We need the back and sides of an outdoor electrical meter box. Heights are from its bottom edge, depths from its rear face.

- A bottom tray, 323.2 mm wide with 16 mm flanges, fits inside. A steel cap sits on top, its underside 481.1 mm up.
- The cover measures 327.2 mm inside, the inner face of its front 125.5 mm out. It must hang unlatched on two 4.8 mm pins, 431 mm up and 119.5 mm out, and lift off.
- M5 studs in the back, from a centre 256 mm up: (±90, ±73), (-96, ±16), (96, ±52), (-122, 31), (-122, -101), (-122, -119).
- Conduit entries of 1, 1 1/2, 2 and 2 1/2 inch in the back and each side; 1/2 and 3/4 inch on the left.
- Four wall screws carry the box, up to 12 kg.
- This part may weigh 3.5 kg.
- 20,000 a year.

Weight sets the sheet. Back and sides unfold to about 0.57 x 0.48 m, so 1.5 mm steel weighs 0.57 x 0.48 x 1.5 x 7.85 = 3.2 kg. Sheet of 2 mm would weigh 4.3 kg, over the limit.

The part is pierced and folded from one blank of galvanised steel, then painted, so there is no seam at the rear corners. It is 326.2 mm wide, which leaves the cover 0.5 mm on each side. Tabs 16 mm wide fold in at the top to be welded under the cap.

Each side has a notch open to the front. Its ramp lifts the cover's pin, which then drops behind a lip 0.9 mm high; lifting the cover frees it.

The large conduit sizes share one centre. Each ring is sheared all round except for one tie, and the ties lie on alternate sides and widen outward, so the innermost folds first. Four embosses, 4.5 mm high with 7 mm holes, take the wall screws. The stud holes are 5 mm.

CAD program (build123d, mm):

```python
"""Body."""

from math import atan2, cos, degrees, radians
from build123d import *

WIDTH, HEIGHT, DEPTH = 330.2, 482.6, 125.5
SHEET, PAINT_GAP = 1.5, 0.5
SIDE_X = WIDTH / 2 - SHEET - PAINT_GAP
WALL_TOP = 477
LAP = 16  # spot-welded flanges
KNOCKOUT_SMALL, KNOCKOUTS = (28.2, 22.2), (75.4, 62.7, 50, 35)  # UL 50: conduit of 3/4 and 1/2; 2 1/2, 2, 1 1/2 and 1 inch
KNOCKOUT_Y, KNOCKOUT_Z, KNOCKOUT_RISE, KNOCKOUT_STEP = -52, 71, 73.5, 0.8
KNOCKOUT_TIE = 32  # degrees left uncut: one tie to a ring instead of three narrow ones
SHEAR = 0.06  # a shear takes no metal away, but is drawn this wide
MOUNTS, MOUNT_D, MOUNT_H, MOUNT_HOLE = [(x, z) for x in (-110, 110) for z in (45, 437)], 18, 4.5, 7
METER_Z = 256
STUD_Y = -119.5
STUD_Z = 431
STUD_D = 4.8
SEAT_W, SEAT_H, LIP, RAMP = 2.7, 8.5, (-2.5, -0.95), (-8, -11.5)  # notches for the cover's pins, from the pin's centre: the lip rises 0.9
PLATE_T = 3
HANDLE_X = 112
SUPPORT_X = 78
SUPPORT_T = 2.5
LEFT_FOOT = (26, 24)
RIGHT_FOOT = (HANDLE_X - SUPPORT_X, 60)
FOOT_HOLE_X = 18
EARS, EAR_T = [(x, y) for x in (-90, 90) for y in (-73, 73)], 7
NEUTRAL_X = -122
NEUTRAL_Y = -35
BOND_Y = 66
GROUND_Y = -84
GROUND_TANG = 4
SHORT_STUDS = [*[(s * (SUPPORT_X + FOOT_HOLE_X), e * (half - 8), SUPPORT_T) for s, (_, half) in ((-1, LEFT_FOOT), (1, RIGHT_FOOT)) for e in (-1, 1)],
               *[(NEUTRAL_X, NEUTRAL_Y + e * BOND_Y, PLATE_T) for e in (-1, 1)]]
GROUND_STUD, BLOCK_STUDS = (NEUTRAL_X, NEUTRAL_Y + GROUND_Y, PLATE_T + GROUND_TANG), [(x, y, EAR_T) for x, y in EARS]
SOCKET = Pos(Z=METER_Z) * Rot(X=90)
ON = (Align.CENTER, Align.CENTER, Align.MIN)
UNDER = (Align.CENTER, Align.CENTER, Align.MAX)


def strip(points, t, r):
    """Section of a sheet t thick, bent along its middle line with inside radius r."""
    with BuildSketch() as section:
        with BuildLine():
            FilletPolyline(*points, radius=r + t / 2)
        trace(line_width=t)
    return section.sketch


def rounded(*corners):
    """Polygon from corners (x, y) or (x, y, radius)."""
    with BuildSketch() as shape:
        with BuildLine():
            Polyline([c[:2] for c in corners], close=True)
        make_face()
        for x, y, r in (c for c in corners if len(c) == 3):
            fillet(shape.vertices().sort_by_distance((x, y, 0))[0], r)
    return shape.sketch


def mirrored(half):
    """Both halves of a run of corners that is symmetric about x = 0."""
    return [*half, *[(-x, *rest) for x, *rest in reversed(half)]]


def emboss(face, d, h, hole):
    """Pierced boss with walls at 45 degrees, raised from a face of the sheet."""
    with Locations(face):
        Cone(d / 2 + h, d / 2, h, align=ON)
        with Locations((0, 0, -SHEET)):
            Cone(d / 2 + h, d / 2, h, align=ON, mode=Mode.SUBTRACT)
        Cylinder(hole / 2, h, align=ON, mode=Mode.SUBTRACT)


def knockout_rings(sizes, inward=False):
    """From the outside in: the way from each ring's tie to its free edge, its radius, the tie's distance from the centre,
    and its tilt: in and out by turns, or all inward."""
    rings = [((-1) ** n, d / 2, d / 2 * cos(radians(KNOCKOUT_TIE / 2))) for n, d in enumerate(sizes)]
    return [(way, r, tie, degrees(atan2(KNOCKOUT_STEP, r + tie)) * (1 if inward else way)) for way, r, tie in rings]


def lobe(way, r, tie):
    """What a shear of radius r frees, up to its tie."""
    with BuildPart() as freed:
        Cylinder(r, 10 * SHEET)
        split(bisect_by=Plane((-way * tie, 0, 0), z_dir=(way, 0, 0)))
    return freed.part


def knockout_nest(rings):
    """Slug and rings are sheared through but for their ties, and stay wedged in the cut, which the paint seals.
    The ties lie on alternate sides and widen outward, so that the innermost folds first."""
    with BuildPart() as nest:
        Cylinder(rings[0][1] + SHEET, SHEET, align=UNDER)
        for way, r, tie, tilt in reversed(rings):
            inner = nest.part & lobe(way, r - SHEAR, tie)
            add(lobe(way, r, tie), mode=Mode.SUBTRACT)
            add(inner.rotate(Axis((-way * tie, 0, -SHEET if tilt > 0 else 0), (0, -way, 0)), tilt))
    return nest.part


def knockout(face, rings):
    nest = knockout_nest(rings)
    with Locations(face):
        Cylinder(rings[0][1] + SHEET, SHEET, align=UNDER, mode=Mode.SUBTRACT)
        add(nest)


LEFT_WALL, RIGHT_WALL = (Plane((s * (SIDE_X - SHEET), KNOCKOUT_Y, KNOCKOUT_Z), x_dir=(0, 1, 0), z_dir=(-s, 0, 0)) for s in (-1, 1))
BACK_WALL = Plane.XZ.offset(SHEET).shift_origin((0, -SHEET, KNOCKOUT_Z))
BODY_KNOCKOUTS = [(Plane((-SIDE_X, KNOCKOUT_Y, KNOCKOUT_Z + KNOCKOUT_RISE), x_dir=(0, -1, 0), z_dir=(-1, 0, 0)), knockout_rings(KNOCKOUT_SMALL)),
                  *[(wall, knockout_rings(KNOCKOUTS)) for wall in (LEFT_WALL, RIGHT_WALL, BACK_WALL)]]
knockouts = BODY_KNOCKOUTS

x, top, floor = SIDE_X - SHEET / 2, HEIGHT - 1.5 * SHEET, -STUD_D / 2
with BuildPart() as body:
    with BuildSketch():
        add(strip(mirrored([(x, 0.4 - DEPTH), (x, -SHEET / 2)]), SHEET, SHEET))
    extrude(amount=WALL_TOP)
    with BuildSketch(Plane.XZ.offset(LAP)):  # tabs under the cap
        for s in (-1, 1):
            add(strip([(s * x, WALL_TOP), (s * x, top), (s * (SIDE_X - LAP), top)], SHEET, SHEET))
    extrude(amount=DEPTH - 2 * LAP)
    with BuildSketch(Plane.YZ):  # the cover's rivets ride up a ramp and drop behind a lip, where the cover hangs shut
        with Locations((STUD_Y, STUD_Z)):
            add(rounded((SEAT_W, floor, 2.5), (SEAT_W, SEAT_H, 2.5), (RAMP[0], SEAT_H), RAMP, (*LIP, 0.75), (-1.2, floor, 1.5)))
    extrude(amount=SIDE_X, both=True, mode=Mode.SUBTRACT)
    fillet(body.edges().filter_by(Axis.X).group_by(Axis.Y)[0].filter_by_position(Axis.Z, STUD_Z - LAP, STUD_Z + LAP), 0.8)
    for face, rings in knockouts:
        knockout(face, rings)
    for mx, mz in MOUNTS:
        emboss(Plane((mx, 0, mz), z_dir=(0, 1, 0)), MOUNT_D, MOUNT_H, MOUNT_HOLE)
    with Locations(SOCKET), Locations([at[:2] for at in (*SHORT_STUDS, *BLOCK_STUDS, GROUND_STUD)]):
        Hole(2.5)

result = body.part
```
